This is the outer half of a toy robot's right shin, 100,000 a year; it meets an inner half on the leg's mid-plane and joins knee to foot. Heights are from the floor and depths from the upright through the knee: the knee block, 25 mm wide and 12.5 in radius, turns at height 127.2 on a bore of 7.65 mm; a link 3 mm thick with a 4.2 mm hole swings on the mid-plane 12 mm behind and 12 below that, with up to 60 N; and the foot, whose rounded top the shell's lower edge follows 0.1 mm away, sends up a tongue 2.1 mm thick with two 3.1 mm holes at height 50, 3 and 25 mm behind. Ornaments with 3.6 mm pegs sit at the knee (20 mm out), at 14.5 behind and height 47.5 (31.5 out) and at 9.5 ahead and height 87 (24.4 out), and all 12 N of the robot may rest on the toe, 46 mm ahead.

Three joints meet here, so the shell carries their pins itself, all drawn sideways with it. It is ABS with 1.8 mm walls and needs no slide.

The foot is fixed. Two moulded pins of about 2.9 mm pass through its tongue into the inner half, and a post round each bears on the tongue's outer side. The toe load acts 71 mm ahead of the rear pin, so the front one, 22 mm from it, takes 12 × 71 / 22 = 39 N, or about 6 MPa in shear. Bending is harder on its post, which stands 29 mm in from the outer wall: with half the load on each shell, 19.5 × 29 = 566 N·mm on a 6.3 mm root gives about 23 MPa, against some 40 MPa at which ABS yields. That is the most it could see: it would have to bend by about 1 mm, but the foot's top meets the shell's lower edge within 0.1 mm, and the edge then takes most of the load.

A 7.4 mm boss carries the knee block, and an ear outside covers it with 0.4 mm to spare; a shoulder on the boss comes closer and leaves the block 0.2 mm. The link turns on a 4 mm pin that also ends in the inner half, so it is held on both sides. The link pulls 16 mm in from the outer wall: half of its 60 N gives 30 × 16 = 480 N·mm on the post's 5.7 mm root, or about 26 MPa, which ABS also bears.

Four bosses take screws from the inner half, so no screw shows outside. One of them is on the knee's axis, where the load enters. The ornaments' holes grip over their 2.9 mm land less a 0.25 mm lead-in, so 2.65 mm; at height 87 the wall ends sooner and leaves about 2.5 mm.

The model, in FreeCAD:

```python
"""Right outer shin."""

import math
import FreeCAD as App
import Part
from FreeCAD import Vector

WALL = 1.8
DRAFT, BORE_DRAFT = 0.7, 0.55
LAND = 2.9  # the straight part of a seat, which grips and has no draft
PILOT_D = 1.8
BOSS_D, TUBE_D = 4.6, 7.4
SPIGOT = 1.0  # a boss enters the tube of the other half and locates it
PEG_D = 3.6
PEG_LENGTH = 3.6
LARGE_CAP_D = 11.0
STRIDE = 11.0  # left thigh forward, right thigh back
HIP_Z = 191.0
THIGH_LENGTH = 65.0
KNEE_Z = HIP_Z - THIGH_LENGTH * math.cos(math.radians(STRIDE))
LEVEL_OFFSET = (12.0, -12.0)
LEVEL_PIN_D = 4.0
TANG_HOLE_D = 3.1
KNEE_R, KNEE_HALF, EAR_X = 12.5, 12.5, 20.0
SHIN = [(23, -16, 44, 25), (35, -18, 43.5, 27), (47, -20, 39.5, 27.3), (57, -22.5, 35, 26.5), (66, -25.5, 33.2, 25.7),
        (82, -29, 33.5, 24.5), (98, -32, 33, 23.2),
        (108, -32.5, 31, 21.5), (115, -31.3, 27.5, 18.8), (120.5, -29.3, 23, 14.5), (124, -26.5, 17, 8)]
SHIN_RIDGE = [(42, -24.5, 0, 13), (57, -26.3, 0, 12.5), (66, -28.8, 0, 12), (82, -31.8, -4, 11), (93, -32.6, -10, 9), (101, -31, -18, 5)]
FOOT = [(3, -64, 51.3, 28.5), (5.5, -69.5, 53, 31), (11, -73, 53.5, 32), (20, -71.5, 52.2, 31.5), (29, -66.5, 47.5, 29.5),
        (36, -59, 41, 25), (41, -50.5, 31, 18.5), (44.5, -40, 17, 10)]
TONGUE_AT, TONGUE_R, TONGUE_HALF = (-25, 42), 14.5, 10.0
ANKLE_AT = (14.5, 47.5)
ANKLE_R = 19.5
ANKLE_X = 31.5
ANKLE_DISC_D = 24.6
SHIN_CAP_AT, SHIN_CAP_X = (-9.5, 87), 24.4
SHIN_SCREWS = [(-16, 97), (-25, 49), (26, 74)]
ANKLE_PEGS = [(3, 50), (25, 50)]  # through the foot's tang


def inset(points, by):
    """The outline drawn in all round, with its corner radii."""
    flat = [Vector(*p[:2]) for p in points]
    hand = math.copysign(1, sum(p.cross(q).z for p, q in zip(flat, flat[1:] + flat[:1])))
    out = []
    for k, p in enumerate(flat):
        u, v = (p - flat[k - 1]).normalize(), (flat[(k + 1) % len(flat)] - p).normalize()
        q = p + Vector(-u.y - v.y, u.x + v.x, 0) * (hand * by / (1 + u.dot(v)))
        r = points[k][2] if len(points[k]) > 2 else 0
        out.append((q.x, q.y, max(r - by * math.copysign(1, hand * u.cross(v).z), 0.2) if r else 0))
    return out


def sketch(corners, radii):
    """A closed wire through corners, each rounded by its radius as far as its two sides allow."""
    ends, edges = [], []
    for k, (p, r) in enumerate(zip(corners, radii)):
        a, b = corners[k - 1] - p, corners[(k + 1) % len(corners)] - p
        if not r:
            ends.append((p, p))
            continue
        half = a.getAngle(b) / 2
        run = min(r / math.tan(half), a.Length * (0.48 if radii[k - 1] else 0.9), b.Length * (0.48 if radii[(k + 1) % len(radii)] else 0.9))
        u, v = Vector(a).normalize(), Vector(b).normalize()
        crest = p + (u + v).normalize() * (run * (1 - math.sin(half)) / math.cos(half))
        ends.append((p + u * run, crest, p + v * run))
    for here, following in zip(ends, ends[1:] + ends[:1]):
        if len(here) == 3:
            edges.append(Part.Arc(*here).toShape())
        edges.append(Part.LineSegment(here[-1], following[0]).toShape())
    return Part.Wire(edges)


def outline(points, h):
    return sketch([Vector(h, p[0], p[1]) for p in points], [p[2] if len(p) > 2 else 0 for p in points])


def pad(points, h0, h1, draft):
    """An outline extruded from h0 to h1; it narrows by the draft on its way."""
    last = inset(points, abs(h1 - h0) * math.tan(math.radians(draft)))
    return Part.makeLoft([outline(points, h0), outline(last, h1)], True, True)


def turn(at, profile):
    """A profile of (radius, h) revolved about the axis through at."""
    radial = Vector(0, math.cos(math.radians(37)), math.sin(math.radians(37)))
    wire = sketch([Vector(p[1], *at) + radial * p[0] for p in profile], [p[2] if len(p) > 2 else 0 for p in profile])
    return Part.Face(wire).revolve(Vector(0, *at), Vector(1, 0, 0), 360)


def post(at, d, h0, h1, draft=0.0):
    """A round post or hole, d across at h0; it widens by the draft toward h1."""
    return turn(at, [(0, h0), (d / 2, h0), (d / 2 + abs(h1 - h0) * math.tan(math.radians(draft)), h1), (0, h1)])


def running(steps):
    """The running total of the steps, from 0."""
    run = [0]
    for step in steps:
        run.append(run[-1] + step)
    return run


def smooth(rows, count):
    """Rows at even steps, on curves that pass through the given ones and never overshoot them."""
    steps = [math.hypot(b[0] - a[0], max(abs(v - u) for u, v in zip(a[1:], b[1:]))) for a, b in zip(rows, rows[1:])]
    rates = [[(v - u) / h for u, v in zip(a, b)] for a, b, h in zip(rows, rows[1:], steps)]
    slopes = [rates[0], *([2 * p * q / (p + q) if p * q > 0 else 0 for p, q in zip(a, b)] for a, b in zip(rates, rates[1:])), rates[-1]]
    run, out = running(steps), []
    for i in range(count):
        s = i * run[-1] / (count - 1)
        k = min(sum(r <= s for r in run) - 1, len(steps) - 1)
        t, h = (s - run[k]) / steps[k], steps[k]
        out.append([(1 + 2 * t) * (1 - t) ** 2 * a + t * (1 - t) ** 2 * h * p + t * t * (3 - 2 * t) * b + t * t * (t - 1) * h * q
                    for a, b, p, q in zip(rows[k], rows[k + 1], slopes[k], slopes[k + 1])])
    return out


def arch(lo, hi, crown, fullness, lean):
    """Thirteen even points (across, height) of half a superellipse whose feet lean in by the draft."""
    fine = []
    for k in range(241):
        c, rise = math.cos(k * math.pi / 240), math.sin(k * math.pi / 240) * (0 < k < 240)
        rise, c = rise ** (2 / fullness[c > 0]), math.copysign(abs(c) ** (2 / fullness[c > 0]), c)
        fine.append(((lo + hi) / 2 + ((hi - lo) / 2 - lean * rise) * c, crown * rise))
    run = running(map(math.dist, fine, fine[1:]))
    points = [fine[0]]
    for k in range(1, 12):
        s = run[-1] * k / 12
        i = sum(r <= s for r in run) - 1
        points.append([u + (v - u) * (s - run[i]) / (run[i + 1] - run[i]) for u, v in zip(fine[i], fine[i + 1])])
    return [*points, fine[-1]], run[-1] / 12


def spline(points, start, end):
    """A smooth cubic through the points at parameters 0, 1, 2 ..., with the given derivatives at its ends."""
    weights = [(1 / 4, 7 / 12, 1 / 6), *[(1 / 6, 2 / 3, 1 / 6)] * (len(points) - 4), (1 / 6, 7 / 12, 1 / 4)]
    solved = [(points[0] + start * (1 / 3), 0.0)]
    for p, (a, b, c) in zip(points[1:-1], weights):
        g, s = solved[-1]
        pivot = b - a * s
        solved.append(((p - g * a) * (1 / pivot), c / pivot))
    poles = [points[-1], points[-1] - end * (1 / 3)]
    for g, s in reversed(solved):
        poles.append(g - poles[-1] * s)
    poles.append(points[0])
    poles.reverse()
    curve = Part.BSplineCurve()
    curve.buildFromPolesMultsKnots(poles, [4, *[1] * (len(points) - 2), 4], [float(k) for k in range(len(points))], False, 3)
    return curve.toShape()


def half_body(rows, fullness, wall=0.0, count=20):
    """The half of a lofted body that is drawn from its mould along x. A row is (z, from, to, crown).
    With a wall it is the room inside, which reaches past the parting; a negative wall gives a layer outside."""
    dense, first, last = smooth(rows, 600), rows[0][0], rows[-1][0]
    foot = -0.5 * (wall > 0)

    def offset(t, k, inward):
        t = max(t, first)
        return inward * max(r[k] * inward + math.sqrt(wall**2 - (r[0] - t) ** 2) for r in dense if abs(r[0] - t) <= wall)

    laid = smooth(rows, count)
    if wall > 0:
        start, end = first - 1, last - wall
        places = [start + (r[0] - first) * (end - start) / (last - first) for r in laid]
        laid = [(t, offset(t, 1, 1), offset(t, 2, -1), offset(t, 3, -1)) for t in places]
    else:
        def slope(i, k):
            a, b = laid[max(i - 1, 0)], laid[min(i + 1, count - 1)]
            return (b[k] - a[k]) / (b[0] - a[0])

        laid = [(r[0], *[r[k] + inward * wall * math.hypot(1, slope(i, k)) for k, inward in ((1, 1), (2, -1), (3, -1))])
                for i, r in enumerate(laid)]
    wires = []
    for t, lo, hi, crown in laid:
        up = Vector(1, 0, math.tan(math.radians(1.2)) * (first + last - 2 * t) / (last - first))
        lean = min(0.03 * crown, 0.2 * (hi - lo))
        points, step = arch(lo, hi, crown - foot, fullness, lean)
        points = [Vector(0, a, t) + up * (h + foot) for a, h in points]
        ways = [(up * (k * crown) - Vector(0, lean, 0)).normalize() * step for k in (1, -1)]
        wires.append(Part.Wire([spline(points, *ways), Part.LineSegment(points[-1], points[0]).toShape()]))
    faces = Part.makeLoft(wires, True, False, False, 8).Faces
    # the underside is a true plane
    under = min(range(len(faces)), key=lambda i: faces[i].CenterOfMass.x)
    flat = Part.Face(faces[under].OuterWire)
    if flat.normalAt(0, 0).x > 0:
        flat.reverse()
    faces[under] = flat
    return Part.Solid(Part.Shell(faces))


def pilot(at, mouth, end):
    """The hole for a tapping screw."""
    return post(at, PILOT_D + 0.1, mouth, end, -BORE_DRAFT)


def peg_hole(at, face, d=PEG_D):
    """It grips over its land, below face."""
    r = d / 2
    return turn(at, [(0, face + 3), (r + 0.3, face + 3), (r + 0.25, face), (r, face - 0.25), (r, face - LAND), (r - 0.05, face - PEG_LENGTH - 2),
                     (0, face - PEG_LENGTH - 2)])


def tongue_and_ankle(wall):
    tongue, ankle = TONGUE_R - wall, ANKLE_R - wall
    return [turn(TONGUE_AT, [(0, -wall), (tongue, -wall), (tongue - 0.8, TONGUE_HALF - wall, 2 - wall * 0.8), (0, TONGUE_HALF - wall)]),
            turn(ANKLE_AT, [(0, 8), (ankle + 0.8, 8), (ankle, ANKLE_X - wall, 3.5 - wall), (0, ANKLE_X - wall)])]


def make_left_outer_shin():
    knee, bar_pin = (0, KNEE_Z), (LEVEL_OFFSET[0], KNEE_Z + LEVEL_OFFSET[1])
    ear = KNEE_HALF + 0.4
    crossing = [*SHIN_SCREWS, knee, bar_pin, *ANKLE_PEGS]  # these posts reach past the parting

    skin = half_body(SHIN, (2.65, 3.1), count=18)
    skin = skin.cut(pad([(-26, KNEE_Z), (-14, KNEE_Z - 12, 4), (-9, KNEE_Z - 9.5), (8, KNEE_Z - 9.5), (12, KNEE_Z - 6.5), (40, KNEE_Z - 6.5),
                         (40, KNEE_Z)], -1, 30, -DRAFT))
    for solid in [
        half_body(SHIN_RIDGE, (3.5, 2), count=8),
        *tongue_and_ankle(0),
        turn(knee, [(0, ear), (KNEE_R + 0.2, ear), (KNEE_R, EAR_X, 1.2), (0, EAR_X)]),
        post(SHIN_CAP_AT, LARGE_CAP_D + 1.6, SHIN_CAP_X, 18, 10),
        post(knee, TUBE_D + 1, 0, ear + 1),
    ]:
        skin = skin.fuse(solid).removeSplitter()
    groove = [(0.15, 0.05), (0.4, -0.6), (0.9, -0.6), (1.3, 0.05)]  # round the ankle's disc
    skin = skin.cut(turn(ANKLE_AT, [(ANKLE_DISC_D / 2 + r, ANKLE_X + h) for r, h in groove]))
    # stock for the ends of the posts below the parting
    skin = skin.multiFuse([post(at, 8.0, -5, 1) for at in crossing])

    room = half_body(FOOT, (3.2, 6.5), -0.1, count=16)
    for solid in [
        half_body(SHIN, (2.65, 3.1), WALL, count=18),
        *tongue_and_ankle(WALL),
        turn(knee, [(0, -1), (KNEE_R + 1.3, -1), (KNEE_R + 0.6, ear), (KNEE_R - 1.6, ear), (KNEE_R - 1.8, EAR_X - WALL), (0, EAR_X - WALL)]),
    ]:
        room = room.fuse(solid)
    room = room.multiFuse([post(at, 8.6, -6, 1) for at in crossing])

    posts = [post(at, BOSS_D, -SPIGOT, 34, BORE_DRAFT) for at in SHIN_SCREWS]
    posts += [
        post(knee, TUBE_D, 0, EAR_X, DRAFT),  # the knee turns on these bosses
        post(knee, 10, ear - 0.2, EAR_X, DRAFT),
        post(knee, BOSS_D, -SPIGOT, 10, BORE_DRAFT),
        post(bar_pin, LEVEL_PIN_D + 1.4, 1.7, 20, DRAFT),
        post(bar_pin, LEVEL_PIN_D - 0.09, -4.5, 2, BORE_DRAFT),
        post(ANKLE_AT, 6.4, ANKLE_X - 4.5, ANKLE_X, DRAFT),
    ]
    # posts that clamp a tang between two shells; the pin passes through it into the inner one
    for at in ANKLE_PEGS:
        posts += [post(at, 5.6, 1.07, 34, DRAFT), post(at, TANG_HOLE_D - 0.16, -3.5, 2, BORE_DRAFT)]
    fittings = posts[0].multiFuse(posts[1:])
    for at in [*SHIN_SCREWS, knee]:
        fittings = fittings.cut(pilot(at, -SPIGOT, 15))

    shell = skin.cut(room.cut(fittings))
    for at, face in [(SHIN_CAP_AT, SHIN_CAP_X), (ANKLE_AT, ANKLE_X), (knee, EAR_X)]:
        shell = shell.cut(peg_hole(at, face))
    return shell.removeSplitter()


piece = make_left_outer_shin()

result = piece.mirror(Vector(0, 0, 0), Vector(1, 0, 0))
Part.show(result)
```
